In a curing oven, filtered gas must pass evenly from a side duct into the work space, across two loaded shelves. This wall stands between them and carries one side of the shelves.

- Space: a stainless liner 578.5 mm high inside. Heights below are from its floor.
- Mounting faces: one at the front and one 479 mm behind it. M5 threads at heights of 89 and 489 mm; the front ones lie 123 mm to the duct's side of the wall, the rear ones 51 mm to the work space's side.
- Shelf rails, 24 mm high, are welded on from heights of 18 and 298 mm. With a shelf drawn out by 300 mm, a rail's front end bears 200 N down, and the rail bears 70 N up 149 mm behind that end.
- Gas at 350 °C, 450 at most as it leaves the filter; no dust or flaking.
- It comes out whenever the filter is changed.
- One per oven, 60 ovens a year.

An open duct would send most of the gas through wherever the filter blows hardest. A wall with small openings evens that out, so I cut 76 slots of 92 × 8 mm, four to a row in 19 rows. About a fifth of the wall is open. The rows skip the two bands where the shelf rails are welded. Evenness is still to be measured in the hot oven.

The sheet is 1.21 mm 304: it withstands 450 °C bare, so there is no coating to flake. Laser cutting makes the slots without a tool.

Two folds give a Z shape. The front flange reaches 135 mm toward the duct and the rear one 66 mm toward the work space, over their threads, and both stiffen the wall under the rails. Four holes of 6.6 mm for M5 screws leave room for heat growth, and four screws free the wall for a filter change.

The part in build123d (millimetres):

```python
"""Supply wall, placed as in the oven: y runs to the rear, and z up from the floor under the oven.
The liner's floor is at z = 810.7, the front mounting face at y = 136, and the duct on the wall's -x side."""

import math
from build123d import *

FRONT = Rot(90, 0, 0)
CUT = Mode.SUBTRACT
T = 1.52
T_DUCT = 1.21
M6_CLEAR = 6.6
FACE_Y = 98
VESSEL_W = 620
VESSEL_H = 600
VESSEL_Z = 1100
WALL_Y = 770
LINER_GAP = 9.525
LINER_R = 3
LINER_W, LINER_H = (size - 2 * (LINER_GAP + T_DUCT) for size in (VESSEL_W, VESSEL_H))
COIL_X = -283
HEATER_PITCH = 36
HEATER_XS = [-55 - HEATER_PITCH * k for k in range(6)]
DUCT_Y = 136
BAFFLE_Y = 615
SUPPLY_X = -160
DUCT_ZS, DUCT_POST_XS, CLEAT_X = (VESSEL_Z - 200, VESSEL_Z + 200), (HEATER_XS[1] - HEATER_PITCH / 2, 232), LINER_W / 2 - 10
FILTER_Y = 380
SHELF_ZS = (830, 1110)
SHELF_H = 20
DUCT_POSTS = [(x, z) for x in DUCT_POST_XS for z in DUCT_ZS]
DUCT_REAR_SCREWS = [Pos(x, BAFFLE_Y - T_DUCT, z) * FRONT for x, z in DUCT_POSTS]
DUCT_FRONT_SCREWS = [Pos(x, DUCT_Y - T_DUCT, z) * FRONT for x in (COIL_X, CLEAT_X) for z in DUCT_ZS]


def filleted(points, closed):
    """Lines and arcs through (point, radius) pairs."""
    ends, count = [], len(points)
    for k, (point, radius) in enumerate(points):
        if not radius or not closed and k in (0, count - 1):
            ends.append((point, None, point))
            continue
        back, ahead = (points[k - 1][0] - point).normalized(), (points[(k + 1) % count][0] - point).normalized()
        half = math.acos(back.dot(ahead)) / 2
        leg = radius / math.tan(half)
        ends.append((point + back * leg, point + (back + ahead).normalized() * (radius / math.sin(half) - radius), point + ahead * leg))
    edges = []
    for k, (start, middle, end) in enumerate(ends):
        if middle is not None:
            edges.append(Edge.make_three_point_arc(start, middle, end))
        following = ends[(k + 1) % count][0]
        if (closed or k < count - 1) and (following - end).length > 1e-6:
            edges.append(Edge.make_line(end, following))
    return Wire(edges)


def outline(points):
    """A face through corners (u, v) or (u, v, radius)."""
    return Face(filleted([(Vector(p[0], p[1]), p[2] if len(p) > 2 else 0) for p in points], True))


def oblong(width, height, radius=0, u=0, v=0):
    return outline([(u + a * width / 2, v + b * height / 2, radius) for a, b in ((-1, -1), (1, -1), (1, 1), (-1, 1))])


def folded(points, t=T, r=None):
    """Section of a bent sheet. The points run along one face, with the metal on their left; r is the inside radius."""
    r, line = r or t, [Vector(*p) for p in points]
    normals = [Vector(0, 0, 1).cross(b - a).normalized() for a, b in zip(line, line[1:])]
    near, far = [], []
    for point, before, after in zip(line, [normals[0], *normals], [*normals, normals[-1]]):
        turn, other = before.cross(after).Z, point + (before + after) * (t / (1 + before.dot(after)))
        radii = (0, 0) if abs(turn) < 1e-9 else (r + t, r) if turn > 0 else (r, r + t)
        near.append((point.X, point.Y, radii[0]))
        far.append((other.X, other.Y, radii[1]))
    return outline(near + far[::-1])


def extruded(plane, way, sketch, start, end, mode):
    faces = sketch if isinstance(sketch, list) else [sketch]
    extrude([Pos(Vector(way) * start) * plane.location * face for face in faces], amount=end - start, dir=way, mode=mode)


def along_x(sketch, start, end, mode=Mode.ADD):
    """Extrudes a sketch in y and z."""
    extruded(Plane.YZ, (1, 0, 0), sketch, start, end, mode)


def along_y(sketch, start, end, mode=Mode.ADD):
    """Extrudes a sketch in x and z."""
    extruded(Plane.XZ, (0, 1, 0), sketch, start, end, mode)


def along_z(sketch, start, end, mode=Mode.ADD):
    """Extrudes a sketch in x and y."""
    extruded(Plane.XY, (0, 0, 1), sketch, start, end, mode)


def drilled(places, diameter, depth):
    """Holes that go into each place along its -z."""
    with Locations(*places):
        Cylinder(diameter / 2, depth, align=(Align.CENTER, Align.CENTER, Align.MAX), mode=CUT)


def duct_wall(plan, x):
    rows = [z for z in range(VESSEL_Z - 264, VESSEL_Z + 265, 24) if all(abs(z - low - SHELF_H / 2) > 20 for low in SHELF_ZS)]
    with BuildPart() as wall:
        along_z(folded(plan, T_DUCT), VESSEL_Z - LINER_H / 2, VESSEL_Z + LINER_H / 2 - 1)
        along_y(oblong(LINER_W - 2, LINER_H, LINER_R + 2, 0, VESSEL_Z), FACE_Y, WALL_Y, Mode.INTERSECT)
        along_x([oblong(92, 8, 4, FILTER_Y + 104 * (k - 1.5), z) for k in range(4) for z in rows], x - T_DUCT, x + T_DUCT, CUT)
        drilled(DUCT_REAR_SCREWS + DUCT_FRONT_SCREWS, M6_CLEAR, T_DUCT)
    return wall.part


y0, y1 = DUCT_Y - T_DUCT, BAFFLE_Y - T_DUCT

result = duct_wall([(COIL_X - 12, y0), (SUPPLY_X, y0), (SUPPLY_X, y1), (DUCT_POST_XS[0] + 15, y1)], SUPPLY_X)
```
